The elbow motor of a robot lies crosswise inside the upper arm, with only its shaft and pulley standing out of a flat cast deck. This part hangs the motor in its opening. Dimensions are from the motor's nominal axis, x toward the elbow.

- Opening in the deck: x from −33 to 34 mm, y = ±32 mm.
- M4 threads in the deck: x = −10 and 24 mm, y = ±38.5 mm.
- Motor: 60 mm flange level with the deck, 50 mm pilot 3 mm high, four M4 screws on a 70 mm circle; 1.6 kg.
- Belt tensioning needs 2 mm of travel each way along x.
- The pulley's lower face runs 8.5 mm above the deck.
- A cover's screw boss, 11 mm across, stands at x = −29, y = −47 mm.
- Peak belt pull is 143 N.
- Heat and earth pass through this part to the casting.
- Yearly need: 300.

The part has to bridge the opening, and the pulley leaves 8.5 mm of height. A flat 6.35 mm plate fits with about 2 mm to spare and gives the motor's M4 screws 1.4 diameters of thread. I laser-cut it from 6061 and tap it in a jig.

The motor hangs from the underside, its pilot in a 50.2 mm hole. Four slots, 4.5 mm wide with 4 mm of travel, lie over the deck's threads, so plate and motor slide together to tension the belt and are then clamped.

The plate is 66 × 90 mm. At the root end I cut its corners back from 45 to 28 mm off centre, since a square corner would run into the cover's boss. Cutting both sides keeps it symmetrical, so it can't be fitted wrongly. It stays unpainted to pass heat and earth.

The part in CadQuery (millimetres):

```python
"""J3 motor plate."""

import cadquery as cq

ARM_LENGTH = 450
CLEAR = {3: 3.4, 4: 4.5, 5: 5.5, 6: 6.6}

# AC servo motor 230 V 400 W
SERVO_PILOT = 50
SERVO_SCREWS = (70, 4)  # circle, thread

J3_SPAN = 190
J3_MOTOR_AT = (ARM_LENGTH - J3_SPAN, 0)
J3_PLATE_THREADS = [(250, 38.5), (250, -38.5), (284, 38.5), (284, -38.5)]

# The motor's axis is its origin; it slides along x in its slots to tighten the belt
outline = [(-33, -28), (-17, -45), (33, -45), (33, 45), (-17, 45), (-33, 28)]
thick = 6.35
travel = 4
slots = [(x - J3_MOTOR_AT[0], y) for x, y in J3_PLATE_THREADS]

plate = (
    cq.Workplane("XY")
    .polyline(outline)
    .close()
    .extrude(thick)
    .edges("|Z")
    .fillet(4)
)

result = (
    plate.faces(">Z")
    .workplane(origin=(0, 0, 0))
    .hole(SERVO_PILOT + 0.2)
    .faces(">Z")
    .workplane(origin=(0, 0, 0))
    .pushPoints(slots)
    .slot2D(travel + CLEAR[4], CLEAR[4])
    .cutThruAll()
    .faces(">Z")
    .workplane(origin=(0, 0, 0))
    .polarArray(SERVO_SCREWS[0] / 2, 45, 360, 4)
    .hole(SERVO_SCREWS[1])
)
```
